Two small wheels turn a balancing rope through 90 degrees each, at the top of a column. Measure from the wheel's axis and mid-plane.

- Rope: 3 mm steel wire coated to 5 mm, running with its centre at 28 mm radius, pulled with up to 740 N, at up to 0.5 m/s.
- Bearings: two size 608 (8 x 22 x 7 mm) side by side, centred on the mid-plane. Fixed bosses of 12 mm diameter hold their inner rings from both sides.
- The wheel turns in a round pocket, 65 mm in diameter and 18 mm wide.
- The rope must not climb out when it goes slack.
- 120 wheels a year.

Each wheel sees √2 × 740 N = 1.05 kN on its bearings, so aluminium is ample and keeps the wheel light to start and stop. I turn it from 6061-T6, with groove and bearing seat in one chucking so that the rope runs true.

The groove is 5.5 mm wide with a round floor at 25.5 mm radius, which puts the centre of the 5 mm rope at 28 mm. It is 5.5 mm deep, so the rope lies wholly below the 62 mm rim. The rim clears the pocket by 1.5 mm, too little for a slack rope to slip through.

At 16 mm wide, the wheel has 1 mm to each pocket wall. Both bearings go in from one side, against a 1 mm lip with a 19 mm opening. The lip touches only the outer ring and passes freely round the boss.

CAD program (build123d, mm):

```python
"""Sheave."""

from build123d import *

DOWN = (Align.CENTER, Align.CENTER, Align.MAX)
CUT = Mode.SUBTRACT
LEAD = 0.5  # chamfer of the bearing seat's mouth and of the wheel's outer edges
SHEAVE_PRESS = 0.01
ROPE_D, ROPE_R = 5, 28
SHEAVE_D = 62
SHEAVE_W = 16
SHEAVE_GROOVE = 5.5
SHEAVE_LIP_D = 19
SHEAVE_BEARING_D = 22
SHEAVE_BEARING_W = 7


def seat(d, depth):
    """A bore with its lead-in, from z = 0 down."""
    with BuildPart() as hole:
        Cylinder(d / 2, depth, align=DOWN)
        Cone(d / 2, d / 2 + LEAD, LEAD, align=DOWN)
    return hole.part


def rims(part, *ends):
    """The outer round edge at the lowest (0) or highest (-1) end of a turned piece."""
    levels = part.edges().filter_by(GeomType.CIRCLE).group_by(Axis.Z)
    return [levels[end].sort_by(SortBy.RADIUS)[-1] for end in ends]


with BuildPart() as sheave:
    Cylinder(SHEAVE_D / 2, SHEAVE_W)
    chamfer(rims(sheave, 0, -1), LEAD)
    Hole(SHEAVE_LIP_D / 2)
    with Locations((0, 0, SHEAVE_W / 2)):
        add(seat(SHEAVE_BEARING_D - SHEAVE_PRESS, SHEAVE_W / 2 + SHEAVE_BEARING_W), mode=CUT)
    with BuildSketch(Plane.XZ):
        with Locations((ROPE_R - ROPE_D / 2 + SHEAVE_GROOVE, 0)):
            SlotOverall(2 * SHEAVE_GROOVE, SHEAVE_GROOVE)
    revolve(axis=Axis.Z, mode=CUT)

result = sheave.part
```
